In the side wall of a glazed machine hood, an upright stands between a fixed pane and a loading hatch, and carries the hatch. Heights are from its middle, in mm.

- It fits between two horizontal 30 mm slotted profiles, 605 apart, whose slots accept M6 button heads. A 5.2 hole through each profile, in line with the post's axis, lets a key reach the screw in its slot.
- Rear side: the edge of a 6 mm fixed pane reaches 9 into it along the whole height.
- Outer face: two hinges, with M4 screws on the middle line at ±208 and ±232. They may need shifting when the hatch is adjusted.
- Hatch: 384 wide, about 1.8 kg, opened by hand to 110°, where the hinge's heel meets the post.
- Indoor, clean air; wiped down regularly.
- 12 a year.

A pane on one side and adjustable hinges on another both call for a slot, so a slotted 30 mm profile does the work without any machining along its length. The pane slides into one slot, and the hinges' nuts sit in another, where they can be moved up or down to set the hatch's height.

The load is small. The hatch's 18 N at 0.19 m from the hinge gives 3.4 N·m, which the hinges, 440 mm apart, share as about 8 N each way.

The post is sawn to 605 mm from 6063-T6 and anodised, which stands wiping. Both ends get an M6 thread, 16 mm deep, in the core. A button screw in each end slides into the slot of the horizontal profile and is tightened there, so no brackets stand in the hatch's way. Square saw cuts matter most, because they set the post upright.

CAD program (CadQuery, mm):

```python
"""Tall post."""

import cadquery as cq

DECK_Z = 900
PITCH = {6: 1.0}
PROFILES = {30: (6.2, 3, 16, 9.7, 1.4, 6, 5.2, 16)}
REAR_TRANSOM_Z = 1550
SILL_Z = DECK_Z + 15


def profile_section(size):
    """The outline of a profile and the diameter of its core hole."""
    slot, lip, cavity, depth, web, m = PROFILES[size][:6]
    h, edge = size / 2, size / 20
    half = [(h, slot / 2), (h - lip, slot / 2), (h - lip, cavity / 2), (cavity / 2 + web, cavity / 2), (h - depth, h - depth - web)]
    groove = [(u, -v) for u, v in half] + half[::-1]
    side = [(h, edge - h), *groove, (h, h - edge)]
    outline = []
    for k in range(4):
        outline += side
        side = [(-v, u) for u, v in side]
    return outline, round(m - PITCH[m] + 0.01, 1)


size, length = 30, REAR_TRANSOM_Z - SILL_Z - 30
outline, core = profile_section(size)
m, key, screw_length = PROFILES[size][5:]

result = (
    cq.Workplane("XY")
    .polyline(outline)
    .close()
    .circle(core / 2)
    .extrude(length / 2, both=True)
    .faces(">Z")
    .workplane(origin=(0, 0, 0))
    .hole(m, screw_length)
    .faces("<Z")
    .workplane(origin=(0, 0, 0))
    .hole(m, screw_length)
)
```
